- Keeps a loose plastic bush on the end of an actuator's screw.
- The screw ends in a journal 8 mm in diameter with an M4 thread in its end, 10 mm deep. The bush on it has an 8.1 mm bore, is 17.7 mm outside, and ends 0.2 mm short of the journal's end.
- The bush has air notches in its outside that reach in to a radius of 7.35 mm. They must stay open.
- All this turns at up to 3,000 rpm inside a rod with an 18 mm bore.
- Load: a few newtons of drag from the bush, both ways.
- Quantity: 400 a year.

This is a washer, but a normal M4 washer is 9 mm across and would overlap the bush's 8.1 mm bore by less than half a millimetre. The standard large M4 washer, 12 mm across and 1 mm thick, overlaps it by nearly 2 mm. That is enough for a few newtons, and it stays clear of the air notches. Buy that one instead of making this part: the same 10 mm screw then has 9 mm in the 10 mm thread. The turned stop drawn here also works, but it costs more and the load doesn't need it.

The air notches set the limit at a radius of 7.35 mm. At 14 mm in diameter the stop reaches 7 mm, and 7.25 mm if it sits fully to one side on its screw, so the notches stay open. It still overlaps the bush by nearly 3 mm.

The hole is 4.5 mm, for an M4 screw. The stop is 2.5 mm thick, so a 10 mm screw has 7.5 mm in the thread. Clamped on the journal's end, it leaves the bush its 0.2 mm of play.

It is turned and parted from free-cutting bar, with a 0.5 mm chamfer on the front edge, then blackened.

CAD program (CadQuery, mm):

```python
"""End stop."""

import cadquery as cq

LEAD_IN = 0.5
CLEAR = {2.5: 2.9, 3: 3.4, 4: 4.5, 6: 6.6, 8: 9}
TIP_M = 4
STOP_D, STOP_T = 14, 2.5

result = (
    cq.Workplane("XY")
    .circle(STOP_D / 2)
    .extrude(STOP_T)
    .faces(">Z")
    .edges()
    .chamfer(LEAD_IN)
    .faces(">Z")
    .workplane()
    .hole(CLEAR[TIP_M])
)
```
